- Closes the right side of a feeding arm's shoulder, where a motor sticks out through an opening in the shell.
- Datum: the shoulder axis and the arm's middle plane. "Out" is from that plane, "back" from the axis.
- Shell: flat cheek 27.5 mm out. Its opening is 35 mm high, open at the front, and ends in a half round centred 66 mm back. A pilot hole for a 2.2 mm thread-forming screw, 1.75 mm across and 7 mm deep, enters the cheek 76 mm back and 17 mm above the axis.
- Motor: centred 58.6 mm back, 33 mm across to 28 mm out, then a brake 16 mm across to 37 mm out.
- A side link swings past on the shoulder axis, from 8° to 122° above level ahead. It is 18 mm wide, 35 to 39 mm out; its hub has a 15 mm radius and reaches in to 30 mm.
- It must come off for service and look like part of the shell.
- Load: hands and wiping only.
- 20 a year.

This is a curved skin with no load but a hand, needed 20 times a year. A mould would never pay, so it is sintered in PA12 and painted white.

The shape carries on the shell's rounded form. Over the motor it swells to 43 mm out, with about 2 mm of wall at the crown. Inside, a round recess leaves at least 1 mm around and beyond the brake.

At the front the cover stops 8 mm behind the shoulder axis and is notched to a 20 mm radius around it. The link's 15 mm hub turns inside that notch, and the arm can lean back to its stop.

Two rails, 1.5 mm thick and 18 mm long, reach 2 mm into the shell's opening with 0.2 mm of play and locate the cover up and down. One screw at the back, sunk in a well, holds it, so the motor can be reached quickly.

The part in FreeCAD (millimetres):

```python
"""Right side cover."""

import math

import FreeCAD as App
import Part
from FreeCAD import Vector

X, Y, Z = Vector(1, 0, 0), Vector(0, 1, 0), Vector(0, 0, 1)


def across(y=0.0, x=0.0):
    """The place of a round piece that lies along X at y and starts at x."""
    return App.Placement(Vector(x, y, 0), App.Rotation(Vector(1, 1, 1), 120))


def centres(a, b):
    return a[0] * (a[1] + b[1]) / 2


PRINT_GAP = 0.2
CLEAR = {1.6: 1.8, 2: 2.4, 2.2: 2.5, 3: 3.4, 4: 4.5}
FORMING = 2.2
WALL = 2  # of the printed shells
# gears: module, teeth, shift
MOTOR_PINION, FIRST_WHEEL = (0.5, 20, 0), (0.5, 60, 0)
FIRST_PINION, SECOND_WHEEL = (0.5, 14, 0.2), (0.5, 42, -0.2)
SECOND_PINION, OUTPUT_GEAR = (0.8, 12, 0.3), (0.8, 32, -0.3)
GEARHEAD = (37, 20)
MOTOR_CAN = (33, 20)
MOTOR_OFFSET = 7
MOTOR_BRAKE = (16, 9)
SECOND_Y = centres(OUTPUT_GEAR, SECOND_PINION)
FIRST_Y = SECOND_Y + centres(SECOND_WHEEL, FIRST_PINION)
MOTOR_Y = FIRST_Y + centres(FIRST_WHEEL, MOTOR_PINION)
MOTOR_PLATE_X = (-17, -12)
SHOULDER_SKIN = ((-50, 0), (-46, 14.5), (-36, 25.8), (-17.5, 31.7), (0, 33.3), (20, 35.3), (42, 37.2), (65, 38), (84, 32.9), (98, 18.8), (103, 0))  # y, radius
CHEEK, WINDOW, WINDOW_Y = 27.5, 35, 66
COVER_RIM, COVER_FRONT, COVER_NOTCH, COVER_RAIL_Y, COVER_RAIL = 0.8, 8, 20, (24, 42), 1.5  # the notch clears the link up to its upper stop
COVER_SCREW_AT = (76, 17)
COVER_SCREW_SEAT = 29.5
COVER_SCREW_WELL = 4.6
COVER_BULGE = [(28.5, 56, 30, 21.5), (36, 60, 25, 18.5), (41, 64, 15.5, 13.5), (43, 66, 10.5, 10.5)]  # x, centre y, half length, half height
COVER_RIDGE = [(15, 29.5, 5.5), (62, 31.5, 10.5)]  # y, centre x, radius


def block(x, y, z):
    return Part.makeBox(abs(x[1] - x[0]), abs(y[1] - y[0]), abs(z[1] - z[0]), Vector(min(x), min(y), min(z)))


def spline(points, start, end):
    """A cubic spline through points, knotted by chord length, with the end derivatives start and end."""
    n = len(points) - 1
    h = [(b - a).Length for a, b in zip(points, points[1:])]
    d = [(points[i + 1] - points[i]) * (1 / h[i]) for i in range(n)]

    # derivatives at the points, for a continuous curvature
    a, c = [start], [0.0]
    for i in range(1, n):
        k = 2 * (h[i - 1] + h[i]) - h[i] * c[i - 1]
        a.append((d[i - 1] * (3 * h[i]) + d[i] * (3 * h[i - 1]) - a[i - 1] * h[i]) * (1 / k))
        c.append(h[i - 1] / k)
    m = [end] * (n + 1)
    for i in range(n - 1, -1, -1):
        m[i] = a[i] - m[i + 1] * c[i]

    after = [points[i] + m[i] * (h[i] / 3) for i in range(n)]
    before = [points[i + 1] - m[i + 1] * (h[i] / 3) for i in range(n)]
    poles = [points[0], after[0]]
    poles += [after[i] + (after[i] - before[i]) * (h[i - 1] / h[i]) for i in range(1, n)]
    poles += [before[-1], points[-1]]
    knots = [0.0]
    for length in h:
        knots.append(knots[-1] + length)
    curve = Part.BSplineCurve()
    curve.buildFromPolesMultsKnots(poles, [4] + [1] * (n - 1) + [4], knots, False, 3)
    return curve


def skin(rows, wall=0.0):
    """A smooth body of revolution about Y through rows (y, radius); with a wall, the room inside it."""
    points = [Vector(r, y, 0) for y, r in rows]
    line = spline(points, X, -X)
    if wall:
        edge = line.toShape()
        ways = [line.parameterAtDistance(edge.Length * k / 30, line.FirstParameter) for k in range(30)]
        ways.append(line.LastParameter)
        points = [edge.valueAt(u) + Z.cross(edge.tangentAt(u)) * wall for u in ways]
        points[0].x = points[-1].x = 0
        line = spline(points, X, -X)
    profile = Part.Wire([line.toShape(), Part.makeLine(points[-1], points[0])])
    body = Part.Face(profile).revolve(Vector(0, 0, 0), Y, 360)
    body.rotate(Vector(0, 0, 0), Y, 90)
    return body


FAR = (-300, 300)  # a cutter that is open on both sides


def make_room(inner):
    """The room inside the cover, for the motor and its brake."""
    motor = MOTOR_Y + MOTOR_OFFSET
    can = MOTOR_CAN[0] / 2 + 1

    # the window, open toward the nose, widened by the circle of the motor can
    y1 = motor - math.sqrt(can**2 - inner**2)
    y2 = (can**2 - inner**2 + WINDOW_Y**2 - motor**2) / (2 * (WINDOW_Y - motor))
    z2 = math.sqrt(inner**2 - (y2 - WINDOW_Y) ** 2)
    a, b = Vector(0, FAR[0], -inner), Vector(0, y1, -inner)
    c, d = Vector(0, y2, -z2), Vector(0, y2, z2)
    e, f = Vector(0, y1, inner), Vector(0, FAR[0], inner)
    outline = Part.Wire([
        Part.makeLine(a, b),
        Part.Arc(b, Vector(0, motor, -can), c).toShape(),
        Part.Arc(c, Vector(0, WINDOW_Y + inner, 0), d).toShape(),
        Part.Arc(d, Vector(0, motor, can), e).toShape(),
        Part.makeLine(e, f),
        Part.makeLine(f, a),
    ])
    room = skin(SHOULDER_SKIN, WALL)
    room.translate(Vector(COVER_RIM, 0, 0))
    room = room.common(Part.Face(outline).extrude(X * FAR[1]))

    cone = Part.makeCone(inner - 1, 8, COVER_BULGE[-1][0] - WALL - CHEEK - 4)
    cone.Placement = across(WINDOW_Y - 2, CHEEK + 4)
    brake = Part.makeCylinder(MOTOR_BRAKE[0] / 2 + 1, MOTOR_PLATE_X[1] + GEARHEAD[1] + MOTOR_CAN[1] + MOTOR_BRAKE[1] + 1 - CHEEK)
    brake.Placement = across(motor, CHEEK)
    return room.fuse(cone).fuse(brake).removeSplitter()


def make_right_side_cover():
    inner = WINDOW / 2 - PRINT_GAP - COVER_RAIL

    cover = skin(SHOULDER_SKIN)
    cover.translate(Vector(COVER_RIM, 0, 0))
    cover = cover.common(block((CHEEK + COVER_RIM, FAR[1]), FAR, FAR))
    base = max((f for f in cover.Faces if isinstance(f.Surface, Part.Plane)), key=lambda f: f.Area)
    cover = cover.fuse(base.extrude(X * -COVER_RIM)).removeSplitter()

    sections = []
    for x, y, length, height in COVER_BULGE:
        section = Part.Wire(Part.Ellipse(Vector(0, 0, 0), length, height).toShape())
        section.Placement = across(y, x)
        sections.append(section)
    cover = cover.fuse(Part.makeLoft(sections, True, False, False, 8)).removeSplitter()

    # the ridge, in two halves that meet along its top
    sections = []
    for y, x, r in COVER_RIDGE:
        top, bottom = Vector(x + r, y, 0), Vector(x - r, y, 0)
        sections.append(Part.Wire([
            Part.Arc(top, Vector(x, y, r), bottom).toShape(),
            Part.Arc(bottom, Vector(x, y, -r), top).toShape(),
        ]))
    cover = cover.fuse(Part.makeLoft(sections, True, False, False, 8)).removeSplitter()

    cover = cover.common(block((CHEEK, FAR[1]), FAR, FAR)).removeSplitter()
    cover = cover.cut(make_room(inner))

    # the open front, with the notch
    half = math.sqrt(COVER_NOTCH**2 - COVER_FRONT**2)
    a, b = Vector(0, COVER_FRONT, half), Vector(0, COVER_FRONT, -half)
    front = Part.Wire([
        Part.Arc(a, Vector(0, COVER_NOTCH, 0), b).toShape(),
        *Part.makePolygon([
            b,
            Vector(0, COVER_FRONT, FAR[0]),
            Vector(0, FAR[0], FAR[0]),
            Vector(0, FAR[0], FAR[1]),
            Vector(0, COVER_FRONT, FAR[1]),
            a,
        ]).Edges,
    ])
    cover = cover.cut(Part.Face(front).extrude(X * FAR[1]))

    for side in (-1, 1):
        cover = cover.fuse(block((CHEEK - WALL, CHEEK), COVER_RAIL_Y, (side * inner, side * (inner + COVER_RAIL))))
    cover = cover.removeSplitter()

    seat = Vector(COVER_SCREW_SEAT, *COVER_SCREW_AT)
    cover = cover.cut(Part.makeCylinder(CLEAR[FORMING] / 2, 2 * WALL, seat, -X))
    cover = cover.cut(Part.makeCylinder(COVER_SCREW_WELL / 2, CHEEK, seat, X))
    return cover.removeSplitter()


result = make_right_side_cover()
Part.show(result)
```
